An air cylinder slides this piece into a lane to stop cartons. Datum: the fixing screws' line; x points into the lane, y toward the oncoming carton, z up, in mm.

- It fixes to the face y 0 of the cylinder's end plate, which spans x ±5, y 0 to 24 and 81 in height. The plate has M3 threads at x 0, z ±35, entered from the side away from the carton.
- The carton's front covers everything from x −19 inward. It must never touch the end plate.
- Drawn back, the piece must not reach past x 106, where the carton's side then passes.
- On its way back it slides past a fixed plate, whose face lies at y −6. The piece and its screw heads must clear that.
- Load: 100 N from the carton, knocks included.
- Cartons are plain board and must not be torn.
- 60 a year.

The end plate lies in the carton's way, so something must meet the carton first. I mill a blade with a solid pad from one piece of 6061-T6 bar; there are then no screw heads on the face that the board touches.

The blade is 108 × 82 × 4 mm. Its tip ends at x 103, 3 mm clear of a passing carton when drawn back. The pad, 80 × 60 mm with 4 mm corners, stands 26 mm high, which puts it 2 mm ahead of the end plate. It starts 4 mm beside that plate.

The rim of the pad's face drags across the carton's front as the blade draws back. Left square, it could tear the board, and the 4 mm corners don't soften it, so this rim is rounded to 2 mm all round.

The load's middle is 49 mm from the screws. 100 N × 49 mm on the 4 mm section, less its two 3.4 mm holes, gives about 24 MPa. Prying about the blade's outer edge loads each M3 screw with some 540 N, which it can carry. Between the blade and the fixed plate the heads have 2 mm, so the screws have button heads, 1.65 mm high; cap heads, at 3 mm, would jam.

The model, in build123d:

```python
"""Stop blade. The pad is on -z, toward the carton.

The origin is the middle of the blade's face on that side, not the screws' line.
x points out of the lane, with the screws at x 49, and y points up.
"""

import math
from build123d import *

UP = (0, 0, 1)
CUT = Mode.SUBTRACT
CLEARANCE = {3: 3.4, 4: 4.5, 5: 5.5, 6: 6.6, 8: 9, 10: 11}
BLADE_HOLES = 35
STOP_BLADE = (108, 82, 4)
STOP_PAD = (80, 60, 26)  # it stands 2 ahead of the cylinder's end plate, so the carton meets only the pad


def block(x0, x1, y0, y1, z0, z1, mode=Mode.ADD):
    with Locations(((x0 + x1) / 2, (y0 + y1) / 2, (z0 + z1) / 2)):
        Box(abs(x1 - x0), abs(y1 - y0), abs(z1 - z0), mode=mode)


def slab(long, wide, z0, z1, mode=Mode.ADD):
    block(-long / 2, long / 2, -wide / 2, wide / 2, z0, z1, mode)


def rounds(points, way, d, length, mode=Mode.ADD):
    with Locations(*[Plane(p, z_dir=way) for p in points]):
        Cylinder(d / 2, length, align=(Align.CENTER, Align.CENTER, Align.MIN), mode=mode)


def drill(points, way, d, depth):
    rounds(points, way, d, depth, CUT)


def clear(points, way, m, depth):
    drill(points, way, CLEARANCE[m], depth)


def figure(plane, outline):
    """A sketch through (u, v) corners; a third number rounds that corner."""
    with BuildSketch(plane) as sketch:
        Polygon(*[p[:2] for p in outline], align=None)
        for radius in {p[2] for p in outline if len(p) > 2}:
            spots = [p[:2] for p in outline if p[2:] == (radius,)]
            fillet([v for v in sketch.vertices() if any(math.dist((v.X, v.Y), p) < 1e-4 for p in spots)], radius)
    return sketch.sketch


def prism(plane, outline, length, mode=Mode.ADD):
    extrude(figure(plane, outline), length, dir=plane.z_dir, mode=mode)


def oblong(u, v, long, wide, radius=0):
    return [(u + i * long / 2, v + k * wide / 2, radius)[:3 if radius else 2] for i, k in ((-1, -1), (1, -1), (1, 1), (-1, 1))]


(long, high, t), (pad_long, pad_high, pad) = STOP_BLADE, STOP_PAD
with BuildPart() as part:
    slab(long, high, 0, t)
    prism(Plane.XY.offset(-pad), oblong(0, 0, pad_long, pad_high, 4), pad)
    fillet(part.edges().group_by(Axis.Z)[0], 2)  # the rim of the pad's face, which drags across the carton
    clear([(long / 2 - 5, s * BLADE_HOLES, 0) for s in (-1, 1)], UP, 3, t)

result = part.part
```
